Please draw the post that carries the screen on our robot cart. Its foot end is the origin; x points forward, y left, z up.

Foot: a 32.3 mm socket holds it from z = 0 to 59. At z = 44 two M8 set screws come in from the -x and +y sides; their points are 5.5 mm across and enter 2 mm. Head: the screen's mount has an upright 32.3 mm sleeve at x = -150, y = 98.5, from z = 383 to its stop at 418.

The robot's first axis stands at x = 210. Its shoulder sweeps 201 mm round that axis at z = 193. The post must never swing into that circle. Two screen leads, 5 and 6 mm thick, run inside. Someone may push the screen's top, at about z = 593, with 150 N. 60 a year.

A straight riser would fail: 16 mm of tube radius leaves 194 mm to the robot's axis, and the shoulder needs 201. So the post leans out to the left just above the foot, to about y = 160, then comes back and rearward to the mount, where it stands upright again.

One bent steel tube does this without joints and leads the cables through. It is 32 mm across, for socket and sleeve, with a 2 mm wall. All bends have a 64 mm radius, twice the diameter, so one die makes them and the leads slide round. A coat of powder finishes it, but the 59 mm in the socket and the 35 mm in the sleeve are masked: a tube 0.15 mm over size with 0.1 mm of powder a side would be 32.35 mm across, and would not enter 32.3.

The push bends it most at the socket's mouth: 150 N × 534 mm = 80 Nm over 1,330 mm³ is 60 MPa. Two 5.7 mm holes at z = 44 take the set screws' points. They lock the crank's direction by shape, not by friction.

The part in FreeCAD (millimetres):

```python
"""Monitor post. The points of two set screws enter it, so that its crank cannot be swung into the arm's way. The monitor swivels on its upright end, where the leads come out.
Drawn where it stands in the cart: x = y = 0 is the robot's first axis and z = 0 the floor, so the foot end lies at (-210, 0, 767)."""

import math

import FreeCAD as App
import Part
from FreeCAD import Vector

DECK_Z = 825
FOOT_X = -210
MONITOR = (528, 288, 28)
MONITOR_AT = (-360, -10, 1219)
MONITOR_TILT = 12
MOUNT = dict(post_end=-20, reach=42, lug=26)
POST_D = 32
POST_WALL = 2
POST_BEND = 64
POST_CRANK = 190
POST_NECK = 110
TOP_PLATE = (779, 10)
DOG = (5.5, 2)  # the point of ISO 4028 M8


def rod(d, z0, z1):
    return Part.makeCylinder(d / 2, z1 - z0, Vector(0, 0, z0))


def fillet_polyline(points, radius):
    edges = []
    start = points[0]
    for before, corner, after in zip(points, points[1:], points[2:]):
        d_in = (corner - before).normalize()
        d_out = (after - corner).normalize()
        half_turn = d_in.getAngle(d_out) / 2
        setback = radius * math.tan(half_turn)
        inward = (d_out - d_in).normalize()
        arc_start = corner - d_in * setback
        arc_middle = corner + inward * (radius / math.cos(half_turn) - radius)
        arc_end = corner + d_out * setback
        edges.append(Part.LineSegment(start, arc_start).toShape())
        edges.append(Part.Arc(arc_start, arc_middle, arc_end).toShape())
        start = arc_end
    edges.append(Part.LineSegment(start, points[-1]).toShape())
    return Part.Wire(edges)


def tube_along(path, d, wall):
    first = path.OrderedEdges[0]
    start = path.OrderedVertexes[0].Point
    direction = first.tangentAt(first.FirstParameter)
    outer, inner = [
        path.makePipeShell([Part.Wire(Part.Circle(start, direction, r).toShape())], True, False)
        for r in (d / 2, d / 2 - wall)
    ]
    return outer.cut(inner)


POST_FOOT_Z = -22
POST_SCREW_Z = 22
POST_SCREW_PLACES = [
    App.Placement(Vector(0, 0, POST_SCREW_Z), App.Rotation(Vector(0, 0, 1), angle) * App.Rotation(Vector(0, 1, 0), 90))
    for angle in (180, 90)
]
MONITOR_FACE = App.Placement(Vector(*MONITOR_AT), App.Rotation(Vector(1, 0, 0), 90 - MONITOR_TILT))
VESA_FACE = MONITOR_FACE * App.Placement(Vector(0, 0, -MONITOR[2] - 14), App.Rotation())
MOUNT_TILT = VESA_FACE * App.Placement(Vector(0, 0, -MOUNT["lug"]), App.Rotation())
MOUNT_AT = MOUNT_TILT.Base + Vector(0, MOUNT["reach"], 0)


def post_corners():
    """Cranked away from the arm's sweep."""
    back = [MOUNT_AT + Vector(0, 0, MOUNT["post_end"] - d) for d in (POST_NECK, 0)]
    return [
        Vector(FOOT_X, 0, sum(TOP_PLATE) + POST_FOOT_Z),
        Vector(FOOT_X, 0, DECK_Z + 65),
        Vector(FOOT_X, POST_CRANK, DECK_Z + 170),
        *back,
    ]


path = fillet_polyline(post_corners(), POST_BEND)
tube = tube_along(path, POST_D, POST_WALL)
foot = App.Placement(Vector(FOOT_X, 0, sum(TOP_PLATE)), App.Rotation())
part = tube
for place in POST_SCREW_PLACES:
    part = part.cut(rod(DOG[0] + 0.2, 0, POST_D).transformed((foot * place).toMatrix()))

result = part
Part.show(result)
```
